The domed ASA lid of a fogging robot's head is held down to a flat plate by three M4 screws, which come 6 mm up through the plate 158 mm from the head's axis; at each, something must bridge the gap between plate and lid. The lid's underside is a sphere of 287 mm radius, its centre on the axis 186 mm below the plate's top, and no fixing may show outside. Someone lifting the head by its lid puts about 50 N on each place. Peroxide mist gets in, and 600 are needed a year.

No screw may show, so the boss is bonded to the lid's underside and takes its screw from below. It is ASA, which bonds well to a styrene-type lid and stands the mist.

The gap is about 54 mm, and the lid slopes by 33° there, so the top has to follow the sphere. That slanted, domed face is free in a print and awkward to machine; 600 a year don't call for a mould. It prints standing on its flat seat, without supports.

I make it a plain 15 mm post. The top leaves 0.15 mm for glue over about 170 mm², so 50 N is only 0.3 MPa in the bond. A narrow strip on the inner side is flat and carries no glue. In the seat, a 5 mm hole, 9 mm deep, takes a melted-in M4 insert and leaves room for the screw's tip.

The part in build123d (millimetres):

```python
"""Lid boss. Bonded under the lid. The head's axis is z, counted from the floor under the robot; the plate's top lies at z = 1607.9."""

from build123d import *

SPINE_T = 1.9
INSERT_HOLE = 5
WALL = 3
BOND = 0.15
RING_Z1 = 1643
LID_TOP = 1712
LID_SPHERE = 290
HEAD_PLATE_Z = 1606
HEAD_PLATE_TOP = HEAD_PLATE_Z + SPINE_T
LID_BOSS_R = 158


def rod(d, start, end, at=(0, 0), plane=Plane.XY):
    """A cylinder along the plane's normal."""
    return Solid.make_cylinder(d / 2, abs(end - start), Plane(plane.from_local_coords((*at, min(start, end))), plane.x_dir, plane.z_dir))


def cut(*tools):
    add(list(tools), mode=Mode.SUBTRACT)


def keep(tool):
    add(tool, mode=Mode.INTERSECT)


with BuildPart() as part:
    add(rod(15, HEAD_PLATE_TOP, RING_Z1 + 21, (0, -LID_BOSS_R)))
    keep(Pos(0, 0, LID_TOP - LID_SPHERE) * Rot(0, 0, 90) * Solid.make_sphere(LID_SPHERE - WALL - BOND))
    cut(rod(INSERT_HOLE, HEAD_PLATE_TOP, HEAD_PLATE_TOP + 9, (0, -LID_BOSS_R)))

result = part.part
```
